- Job: hold a redundant power supply in the rear opening of a server case. Nothing else supports the supply.
- Datum: centre of the bay, on the rear wall's outer face; up is away from the deck.
- Rear wall: opening 143 wide; M3 threads at ±81 across and ±32 in height.
- Supply: face 84 x 77, centred 1.5 below the datum; its threads, in lugs beside that face, at ±47 across, 31.5 below and 34.5 above. Modules are drawn out rearward through the face.
- Supply mass 2.5 kg, centre of mass 130 behind its face.
- Room: ±92 across, from 45.5 below to 41 above, where a cover's edge begins.
- Indoor air, 3,000 a year.

Since the supply hangs from this plate alone, stiffness sets the thickness. Its moment is 24.5 × 130 = 3,190 N·mm. Over screws 66 apart, two at each level, that is 24 N per screw. Each force reaches the wall's screw 34 mm further out. If only 20 mm of plate shares it, 2 mm steel sees 24 × 34 / 13.3 = 61 MPa. A 1.2 plate would bend (2 / 1.2)³ = 4.6 times as far.

So it is 2 mm galvanised steel, flat, 174 x 85.7, with 3 mm corners. The laser cuts it without tooling.

The window is 85 x 78, half a millimetre clear of the supply all round, so the modules slide through. That leaves 2.5 mm of metal between the window and the supply's 4 mm screw holes. The holes for the wall's M3 screws are 3.4.

The part in CadQuery (millimetres):

```python
"""Supply adapter. Carries a 2U redundant supply, 84 x 77, by its face alone.

Drawn in the case's place: the datum, the bay's centre on the rear wall's outer face, lies at (-123, 0, 217.5); z is up, -y rearward.
"""

import cadquery as cq

H = 265
EAR_T = 2.0
GAP = 0.3
DECK = 172  # face of the deck toward the drive chamber
REAR_FLANGE = H - 6.5
PAD_H = 2.5
SUPPLY_X, SUPPLY_Z = (-123, 42), DECK + PAD_H + 43
ADAPTER_SCREWS = [(SUPPLY_X[0] + s * 81, SUPPLY_Z + z) for s in (-1, 1) for z in (-32, 32)]
both = lambda points: [(s * u, v) for s in (-1, 1) for u, v in points]

t = EAR_T
window = (85, 78)
z = SUPPLY_Z - 1.5
screws = both([(47, -31.5), (47, 34.5)])

x = SUPPLY_X[0]
v0, v1 = DECK + 0.5, REAR_FLANGE - GAP

plate = (
    cq.Workplane("XZ")
    .center(x, (v0 + v1) / 2)
    .rect(2 * 87, v1 - v0)
    .extrude(t)
    .edges("|Y")
    .fillet(3)
)
opening = cq.Workplane("XZ").center(x, z).rect(*window).extrude(t).edges("|Y").fillet(1)
holes = (
    cq.Workplane("XZ")
    .pushPoints(ADAPTER_SCREWS)
    .circle(3.4 / 2)
    .pushPoints([(x + u, SUPPLY_Z + v) for u, v in screws])
    .circle(4 / 2)
    .extrude(t)
)

result = plate.cut(opening).cut(holes)
```
